Closing the back of a servo motor's housing, this piece carries the rear shaft bearing and the encoder.

Datum: joint face with the housing, and the axis; plus is rearward.
- Housing: bore 120.2 mm, 130 mm across its arms; M5 threads at (35.3, 58.5) and its quarter turns; 1.5 mm O-ring.
- Bearing 47 × 14 mm, from −11 to +3. It must slide as the shaft grows; a spring washer 2.2 mm high when fitted pushes it forward with 90 N. Its outer ring must not creep round.
- Radial load 300 N.
- Encoder: three M3 screws on a 60 circle, seat at +15; its spring arms need air beneath.
- Cover: 70 mm pilot, face at +11, M4 screws at (−34, ±34) and (35, ±30).
- Winding and ties end at −7.8, outside radius 36.
- IP65; 20,000 a year.

I die-cast it in A380 and turn it from both sides. Spigot and bearing seat are cut from the front in one clamping, which brings them onto one axis; for the cover pilot the piece is turned round and centred on its bearing seat.

The bearing's boss reaches 12 mm forward, inside the ring of the winding's ties, so the bearing adds less length. Its seat is 47.02 mm, free enough to slide, with its floor at +5.2 to back the spring washer. A free ring would creep, so a groove 2.1 mm wide at the middle of the bearing takes an O-ring that grips it.

Behind the winding the plate is cored to 4 mm, with four ribs from boss to rim. The M4 threads stand in bosses that run forward to −2, so their drilled holes stay blind and no water can pass. Three stand-offs lift the encoder's ears 1.5 mm off the seat, which frees its spring arms in both directions.

The model, in CadQuery:

```python
"""Rear shield."""

import math
import cadquery as cq

FRAME = 130
HALF = FRAME / 2
FLANGE_T = 14.5
HOUSING_L = 87.5
SHIELD_T = 11
SHIELD_AT = FLANGE_T + HOUSING_L
SIDES = (0, 90, 180, 270)
STOCK = 0.5  # on the faces of die castings that are machined
DRAFT_OUT = 1.25
DRAFT_POCKET = 3.5
DRAFT_JOINT = 3
ROOT_R = 1.2  # inside corners of die castings
JOINT_LAND = 1.2
CORNER_FLOOR = 4
FIELD_FROM = 30.7
FIELD_SLANT = 34
SAVER_XY, SAVER_D = (50.5, 37.3), 4  # cored beside each screw, so that the corners are sound
SLIM_SAVER_R, SLIM_SAVER_W, SLIM_SAVER_ARC, SLIM_SAVER_DEPTH = 62, 2.4, (13, 26), 6.5  # curved slots between the spigot and the floors of the deep grooves
LEAD_IN = 0.5
PITCH = {3: 0.5, 4: 0.7, 5: 0.8, 6: 1}
CLEARANCE = {3: 3.4, 4: 4.5, 5: 5.5}
DRILL_POINT = 140
RIB_W = 3
TIE_XY = (58.5, 35.3)  # the M5 screws that hold flange and shield to the housing
TIE_M = 5
TIE_SINK_D = 10.5
TIE_SINK_REAR = 5.5
SPIGOT_L, SPIGOT_WALL, SPIGOT_PLAY = 5.5, 3, 0.04
CORD_GROOVE_W = 2.1
CORD_GROOVE_DEPTH = 1.15
CORD_FROM_FACE = 2.8
FACE_W, CHANNEL_R = 84, 64.5
GROOVE_DEPTHS = (1.5, 2, 3, 4.5, 6, 2.5, 2.5)  # from the middle of a face outward
FLUTE_DEPTH = 1.5  # in the walls of the corner channels
REAR_BORE = 120.2
REAR_BEARING, REAR_BEARING_AT = (20, 47, 14, 28.6), 91
WAVE_H = 2.2
REAR_BEARING_END = REAR_BEARING_AT + REAR_BEARING[2]
CREEP_GROOVE_D, CREEP_AT = 49.5, REAR_BEARING_AT + REAR_BEARING[2] / 2  # an O-ring keeps the floating outer ring from creeping
SHIELD_CORNER_R, SHIELD_EDGE_R = 2, 1.6
SHIELD_FLOOR, SHIELD_RIB_TOP = 7, 1
REAR_BOSS_D, REAR_BOSS_TOP, REAR_SEAT_PLAY = 56, -12, 0.02
SHIELD_BORE, SHIELD_DISH_D, SHIELD_DISH = 30, 52, 9.5
SEAT_D, SEAT_H = 70, 2.5  # centres the cover
STANDOFF_H = 1.5  # three stand-offs on the seat carry the ears of the encoder's spring plate; its arms stand free both ways
REAR_SEAT_FLOOR = REAR_BEARING_END + WAVE_H - SHIELD_AT
SCREW_BOSS_D, SCREW_BOSS_TOP = 9, -2
COVER_M = 4
COVER_TAP = 8
COVER_DRILL = 10.5
COVER_SCREWS = [(x, side * y) for x, y in [(-34, 34), (35, 30)] for side in (1, -1)]  # the far pair is closer, so cover and gasket fit one way only
SEMS_M = 3
SEMS_BOSS_D = 7
SPRING_PCD = 60
ENCODER_SCREWS = (60, 180, 300)
ENCODER_TAP, ENCODER_DRILL = 9.5, 11.5
TIES, SAVERS = [[(b, a), (-a, b), (-b, -a), (a, -b)] for a, b in (TIE_XY, SAVER_XY)]


def tan(degrees):
    return math.tan(math.radians(degrees))


def turned(x, y, degrees):
    c, s = math.cos(math.radians(degrees)), math.sin(math.radians(degrees))
    return x * c - y * s, x * s + y * c


def revolved(points):
    """The section through (radius, z), revolved about Z."""
    return cq.Workplane("XZ").polyline(points).close().revolve(360, (0, 0, 0), (0, 1, 0))


def placed(shape, spots, z):
    """Copies of a shape at the spots (x, y), at height z."""
    return (
        cq.Workplane("XY", origin=(0, 0, z))
        .pushPoints(spots)
        .eachpoint(lambda loc: shape.moved(loc), useLocalCoordinates=True)
    )


def cones(bottom_r, top_r, height, spots, z):
    """Upright cones that stand on height z."""
    return placed(cq.Solid.makeCone(bottom_r, top_r, height), spots, z)


def cored(sketch, z, depth, draft, root=ROOT_R):
    """The room that a die's core takes up on all four sides, from z up: drafted walls and a round root."""
    room = (
        cq.Workplane("XY", origin=(0, 0, z))
        .placeSketch(sketch)
        .extrude(depth, taper=draft)
        .faces(">Z")
        .edges()
        .fillet(root)
    )
    return cq.Workplane("XY").newObject(
        [room.rotate((0, 0, 0), (0, 0, 1), side).val() for side in SIDES]
    )


def sector(inner_d, outer_d):
    """One of the four fields between a hub, a rim and the ribs that join them."""
    inner, outer, w = inner_d / 2, outer_d / 2, RIB_W / 2
    xi, yi = turned(math.sqrt(inner**2 - w**2), -w, 45)
    xo, yo = turned(math.sqrt(outer**2 - w**2), -w, 45)
    return (
        cq.Sketch()
        .segment((xi, -yi), (xo, -yo))
        .arc((xo, -yo), (outer, 0), (xo, yo))
        .segment((xo, yo), (xi, yi))
        .arc((xi, yi), (inner, 0), (xi, -yi))
        .assemble()
        .vertices()
        .fillet(2)
    )


def corner_field(spigot_d):
    """A pocket that is cored out of a joint face, where the housing's end is solid: outside the deep grooves, under the shallow ones."""
    edge, land = HALF - GROOVE_DEPTHS[-1] - JOINT_LAND, spigot_d / 2 + JOINT_LAND
    near, far = FIELD_FROM, FACE_W / 2 - FLUTE_DEPTH - JOINT_LAND
    cos, sin = turned(1, 0, FIELD_SLANT)
    points = [((land - near * sin) / cos, near), (edge, near), (edge, far), ((land - far * sin) / cos, far)]
    return cq.Sketch().polygon([*points, points[0]]).vertices().fillet(1.3)


def slim_saver(start, end):
    """A curved slot in a joint face, between two angles."""
    r, w = SLIM_SAVER_R, SLIM_SAVER_W / 2
    middle = (start + end) / 2
    a, b = turned(r + w, 0, start), turned(r + w, 0, end)
    c, d = turned(r - w, 0, end), turned(r - w, 0, start)
    return (
        cq.Sketch()
        .arc(a, turned(r + w, 0, middle), b)
        .arc(b, turned(r, w, end), c)
        .arc(c, turned(r - w, 0, middle), d)
        .arc(d, turned(r, -w, start), a)
        .assemble()
    )


def tapped(size, thread, drill):
    """A blind tapped hole from z = 0 down: the thread at its major diameter, then the tap drill and its point."""
    core = (size - PITCH[size]) / 2
    return revolved([
        (0, 0), (size / 2, 0), (size / 2, -thread), (core, -thread),
        (core, -drill), (0, -drill - core / tan(DRILL_POINT / 2)),
    ]).val()


def spigot_profile(bore, face, way):
    """(radius, z) along a spigot from its root at the joint face to its tip, with the O-ring's groove."""
    r, floor = (bore - SPIGOT_PLAY) / 2, bore / 2 - CORD_GROOVE_DEPTH
    near, far = CORD_FROM_FACE - CORD_GROOVE_W / 2, CORD_FROM_FACE + CORD_GROOVE_W / 2
    return [(x, face + way * z) for x, z in [(r, 0), (r, near), (floor, near), (floor, far), (r, far), (r, SPIGOT_L - LEAD_IN), (r - LEAD_IN, SPIGOT_L)]]


def frame_outline():
    """The cross that housing and shield share, with a channel in each corner for the mounting bolts."""
    return (
        cq.Sketch()
        .rect(FRAME, FACE_W)
        .rect(FACE_W, FRAME)
        .circle(CHANNEL_R)
        .clean()
        .vertices()
        .fillet(SHIELD_CORNER_R)
    )


def encoder_screws():
    return [turned(SPRING_PCD / 2, 0, a) for a in ENCODER_SCREWS]


def shield_casting():
    back, top = SHIELD_T + STOCK, SHIELD_T + SEAT_H
    spigot, boss, ring = REAR_BORE / 2, REAR_BOSS_D / 2, SEAT_D / 2 + STOCK
    rim, seat, way = spigot - SPIGOT_WALL, REAR_BEARING[1] / 2 - STOCK, SHIELD_BORE / 2
    casting = (
        cq.Workplane("XY", origin=(0, 0, -STOCK))
        .placeSketch(frame_outline())
        .extrude(back + STOCK, taper=DRAFT_OUT)
        .faces(">Z")
        .edges()
        .fillet(SHIELD_EDGE_R)
        .union(revolved([(0, -SPIGOT_L), (spigot + STOCK - 0.15, -SPIGOT_L), (spigot + STOCK + 0.1, 0), (0, 0)]))
        .union(revolved([(0, SHIELD_T), (ring + 0.1, SHIELD_T), (ring - 0.1, top), (0, top)]))
        .union(cones(SEMS_BOSS_D / 2 + 0.2, SEMS_BOSS_D / 2, STANDOFF_H + STOCK, encoder_screws(), top))
    )
    # the room for the winding's connections, and the bearing's boss in it
    casting = (
        casting
        .cut(revolved([(0, -SPIGOT_L), (rim, -SPIGOT_L), (rim - 0.4, SHIELD_RIB_TOP), (0, SHIELD_RIB_TOP)]))
        .union(revolved([(0, REAR_BOSS_TOP), (boss, REAR_BOSS_TOP), (boss + 0.5, SHIELD_RIB_TOP), (0, SHIELD_RIB_TOP)]))
        .cut(cored(sector(REAR_BOSS_D + 1, 2 * rim - 0.8), SHIELD_RIB_TOP, SHIELD_FLOOR - SHIELD_RIB_TOP, DRAFT_POCKET))
        .cut(cored(corner_field(REAR_BORE), -STOCK, back - CORNER_FLOOR, DRAFT_JOINT, 0.6))
    )
    near, far = SLIM_SAVER_ARC
    for start, end in [(near, far), (-far, -near)]:
        casting = casting.cut(cored(slim_saver(start, end), -STOCK, SLIM_SAVER_DEPTH, DRAFT_JOINT, 0.6))
    # bosses for the screws of cover and encoder
    for spots, d in [(COVER_SCREWS, SCREW_BOSS_D), (encoder_screws(), SEMS_BOSS_D)]:
        casting = casting.union(cones(d / 2 - 0.6, d / 2, SHIELD_FLOOR + 1 - SCREW_BOSS_TOP, spots, SCREW_BOSS_TOP))
    # the cored bore and the dish behind it
    bore = revolved([
        (0, REAR_BOSS_TOP), (seat + 0.3, REAR_BOSS_TOP), (seat - 0.3, REAR_SEAT_FLOOR - STOCK),
        (way, REAR_SEAT_FLOOR - STOCK), (way + 0.4, SHIELD_DISH), (0, SHIELD_DISH),
    ])
    dish = (
        revolved([(0, SHIELD_DISH), (SHIELD_DISH_D / 2 - 0.4, SHIELD_DISH), (SHIELD_DISH_D / 2, top), (0, top)])
        .faces("<Z")
        .edges()
        .fillet(ROOT_R)
    )
    return (
        casting
        .cut(bore.union(dish))
        .cut(cones(TIE_SINK_D / 2 - 0.9, TIE_SINK_D / 2 - 0.4, TIE_SINK_REAR, TIES, back - TIE_SINK_REAR))
        .cut(cones(TIE_M / 2 - 0.6, TIE_M / 2 + 0.1, back + STOCK, TIES, -STOCK))
        .cut(cones(SAVER_D / 2, SAVER_D / 2 - 0.5, back - CORNER_FLOOR, SAVERS, -STOCK))
    )


seat, top, stand = SEAT_D / 2, SHIELD_T + SEAT_H, SHIELD_T + SEAT_H + STANDOFF_H
bearing_seat = (REAR_BEARING[1] + REAR_SEAT_PLAY) / 2

# joint face and spigot
shield = shield_casting().cut(
    revolved([*spigot_profile(REAR_BORE, 0, -1), (FRAME, -SPIGOT_L), (FRAME, 0)])
)
# the floating bearing's seat
shield = shield.cut(revolved([
    (0, REAR_BOSS_TOP), (bearing_seat + LEAD_IN, REAR_BOSS_TOP), (bearing_seat, REAR_BOSS_TOP + LEAD_IN),
    (bearing_seat, REAR_SEAT_FLOOR), (0, REAR_SEAT_FLOOR),
]))
shield = shield.cut(
    cq.Workplane("XY", origin=(0, 0, CREEP_AT - SHIELD_AT - CORD_GROOVE_W / 2))
    .circle(CREEP_GROOVE_D / 2)
    .extrude(CORD_GROOVE_W)
)
# the cover's face and pilot, and the tops of the encoder's stand-offs
shield = shield.cut(revolved([
    (0, stand), (seat - LEAD_IN, stand), (seat - LEAD_IN, top), (seat, top - LEAD_IN),
    (seat, SHIELD_T), (FRAME, SHIELD_T), (FRAME, stand + 1), (0, stand + 1),
]))
shield = (
    shield.copyWorkplane(cq.Workplane("XY", origin=(0, 0, SHIELD_T)))
    .pushPoints(TIES)
    .cboreHole(CLEARANCE[TIE_M], TIE_SINK_D, TIE_SINK_REAR, 2 * SHIELD_T)
)
shield = shield.cut(placed(tapped(COVER_M, COVER_TAP, COVER_DRILL), COVER_SCREWS, SHIELD_T))
shield = shield.cut(placed(tapped(SEMS_M, ENCODER_TAP, ENCODER_DRILL), encoder_screws(), stand))

result = shield
```
